A drilling machine's quill is drawn up by a spring until its nose meets the underside of the head. This piece goes between the two and softens the meeting.

- Quill barrel: 74.95 mm in diameter, passing through the piece.
- Quill nose: a flat shoulder out to 90 mm.
- Head: a flat face from its 75 mm bore out to 96 mm.
- Up to 4 mm of height may be used.
- At rest the spring presses the faces together with about 90 N.
- If the operator lets go at full depth, up to about 17 J arrive, less friction. Normally his hand stays on the lever.
- Cutting fluid, oil and chips.
- It must not drop when the quill goes down.
- 200 a year.

Oil and cutting fluid rule out natural rubber, so it is NBR. The shape is a flat ring: bore 75 mm to sit round the barrel, outside 88 mm to stay within the 90 mm shoulder, and 2 mm thick. It is cut by laser from sheet, which needs no mould, and glued to the quill's nose so that it travels with it.

At rest, 90 N on 1660 mm² is only 0.05 MPa, so the ring will not creep flat and the quill's home height stays put.

The free return is another matter. The ring holds 3.3 cm³ of rubber, and 17 J would be 5 J for each cubic centimetre, more than I would ask of it. It dulls the knock of iron on steel when the lever is eased back. A quill let go from full depth will still hit hard, and the glue and the rubber have to be tested for that.

CAD program (CadQuery, mm):

```python
"""Quill buffer. A rubber ring on the quill's nose takes the blow when the spring brings the quill home."""

import cadquery as cq

QUILL_D = 75
BUFFER_D, BUFFER_T = 88, 2

bore = QUILL_D
outside = BUFFER_D
length = BUFFER_T

ring = cq.Workplane("XY").circle(outside / 2).circle(bore / 2).extrude(length)

result = ring
```
